Design the carrier that collects torque from three planet gears and passes it to the sun gear of the next stage. The planets are 9 mm long and turn on hardened 6 mm h6 pins, 16 mm long, which stand out to the rear on a 31.5 mm circle. On the front side, the sun's own teeth (21, module 0.7, 20 degrees, thinned by 0.04 mm), turned down to 15.3 mm across, enter the carrier over 8.2 mm and must be free to float slightly. Everything turns in grease inside a ring gear whose tooth tips leave a 47 mm bore. At the motor's peak the carrier passes on 11.4 N m, so each pin takes about 240 N at the middle of its planet. The shop makes 300 a year.

The pins see little load: 240 N on a 4.6 mm lever bends a 6 mm pin at about 52 MPa. A single plate with overhung pins is enough, and no second cheek is needed.

The plate is turned from tempered 42CrMo4 bar, 46 mm across, which clears the ring's teeth by 0.5 mm all round. It is 8.2 mm thick, the full length of the sun's spline. The central hole is broached with 21 tooth spaces to 15.6 mm, 0.3 mm over the sun's diameter, so only the flanks touch. The spaces keep their full width, and the sun's thinner teeth have 0.04 mm of play in them to float.

Each pin is pressed into a 5.98 mm reamed hole and stops on a floor 7.2 mm deep, which leaves 8.8 mm standing out under the planet. A 4 mm hole through that floor lets air escape during pressing and admits a drift to push the pin out.

CAD program (build123d, mm):

```python
"""First carrier."""

from math import acos, cos, degrees, pi, radians, sin, tan
from build123d import *

EDGE = 0.3
NARROW_NEEDLES = (6, 9, 8)
MODULE = 0.7
PRESSURE_ANGLE = 20
RING_TEETH = 69
NARROW_TEETH = 24
SMALL_SUN_TEETH = RING_TEETH - 2 * NARROW_TEETH
NARROW_PLANETS = 3
PIN_D = NARROW_NEEDLES[0]
PIN_FIT = 0.02
NARROW_SEAT = 7.2
PIN_HOLE_D, PIN_PILOT_D, UNREAMED, DRIFT_HOLE_D = PIN_D - PIN_FIT, 5.8, 0.5, 4
CARRIER_D = 46
PLATE_T = 8.2
CAGE_PLATE_T = 11.5
STUB_OVER, STUB_UNDER, STUB_ROOM = 0.6, 1.2, 0.3  # a sun's teeth, turned down, are the spline in its carrier: on diameter, from the pitch circle
PLATE_OUTSIDE = [(CARRIER_D, 0, EDGE), (CARRIER_D, PLATE_T, EDGE)]
UP = (Align.CENTER, Align.CENTER, Align.MIN)


def polar(radius, angle):
    return radius * cos(radians(angle)), radius * sin(radians(angle))


def on_circle(diameter, angles=(45, 135, 225, 315)):
    return [polar(diameter / 2, angle) for angle in angles]


def evenly(count):
    return [k * 360 / count for k in range(count)]


def pin_holes(teeth, count):
    return on_circle(MODULE * (RING_TEETH - teeth), evenly(count))


NARROW_PINS = pin_holes(NARROW_TEETH, NARROW_PLANETS)


def outline(outside, inside=None):
    """Half section as (radius, z, radius of the arc that ends there), with its square corners chamfered or rounded."""
    corners = outside + (inside or [(0, outside[0][1]), (0, outside[-1][1])])[::-1]
    spots, points = [Vector(c[0] / 2, c[1]) for c in corners], []
    for k, (corner, spot) in enumerate(zip(corners, spots)):
        edge = corner[2] if len(corner) > 2 else 0
        if edge:
            before, after = (spot + (other - spot).normalized() * abs(edge) for other in (spots[k - 1], spots[(k + 1) % len(spots)]))
            points += [(before.X, before.Y, 0), (after.X, after.Y, max(-edge, 0))]
        else:
            points.append((spot.X, spot.Y, 0))
    return points


def half_section(outside, inside=None):
    points = outline(outside, inside)
    with BuildSketch(Plane.XZ) as section:
        with BuildLine():
            for start, end in zip(points, points[1:] + points[:1]):
                if end[2]:
                    RadiusArc(start[:2], end[:2], end[2])
                else:
                    Line(start[:2], end[:2])
        make_face()
    return section.sketch


def tooth_flank(module, count, thinning, root_d, tip_d, steps=2):
    """One involute flank from root to tip, as (radius, degrees from the tooth's middle)."""
    alpha = radians(PRESSURE_ANGLE)
    base, involute = module * count * cos(alpha) / 2, lambda a: tan(a) - a
    half = (pi / 2 - thinning / module) / count + involute(alpha)
    start = max(base, root_d / 2)
    radii = [start + (tip_d / 2 - start) * (k / steps) ** 1.3 for k in range(steps + 1)]
    flank = [(r, degrees(half - involute(acos(base / r)))) for r in radii]
    return [(root_d / 2, flank[0][1])] * (start > root_d / 2) + flank


def toothed(count, flank, turn=0):
    edges = []
    for middle in (turn + k * 360 / count for k in range(count)):
        rising, falling = ([polar(r, middle + side * a) for r, a in flank] for side in (-1, 1))
        edges += [Edge.make_three_point_arc(*side[-3:]) for side in (rising, falling)]
        edges += [Edge.make_line(*side[:2]) for side in (rising, falling) if len(side) > 3]
        edges += [Edge.make_line(rising[-1], falling[-1]), Edge.make_line(falling[0], polar(flank[0][0], middle + 360 / count - flank[0][1]))]
    with BuildSketch() as wheel:
        add(Face(Wire(edges)))
    return wheel.sketch


def stub_broach(teeth):
    return MODULE, teeth, 0, MODULE * teeth - STUB_UNDER - 0.2, MODULE * teeth + STUB_OVER + STUB_ROOM


def make_pin_seat(depth):
    """What is taken out for one pin, from its mouth at z = 0."""
    with BuildPart() as seat:
        Cylinder(PIN_HOLE_D / 2, depth - UNREAMED, align=UP)
        Cylinder(PIN_PILOT_D / 2, depth, align=UP)
        Cylinder(DRIFT_HOLE_D / 2, CAGE_PLATE_T, align=UP)
    return seat.part


def plate_inside(sun_teeth):
    return [(MODULE * sun_teeth - STUB_UNDER, z, EDGE) for z in (0, PLATE_T)]


sun_teeth = SMALL_SUN_TEETH
sun_turn = 0

seat = make_pin_seat(NARROW_SEAT)
with BuildPart() as carrier:
    revolve(half_section(PLATE_OUTSIDE, plate_inside(sun_teeth)), Axis.Z)
    extrude(toothed(sun_teeth, tooth_flank(*stub_broach(sun_teeth)), sun_turn), PLATE_T, dir=(0, 0, 1), mode=Mode.SUBTRACT)
    with Locations(*NARROW_PINS):
        add(seat, mode=Mode.SUBTRACT)
        Cone(PIN_D / 2 + EDGE, PIN_D / 2 - EDGE, 2 * EDGE, align=UP, mode=Mode.SUBTRACT)

result = carrier.part
```
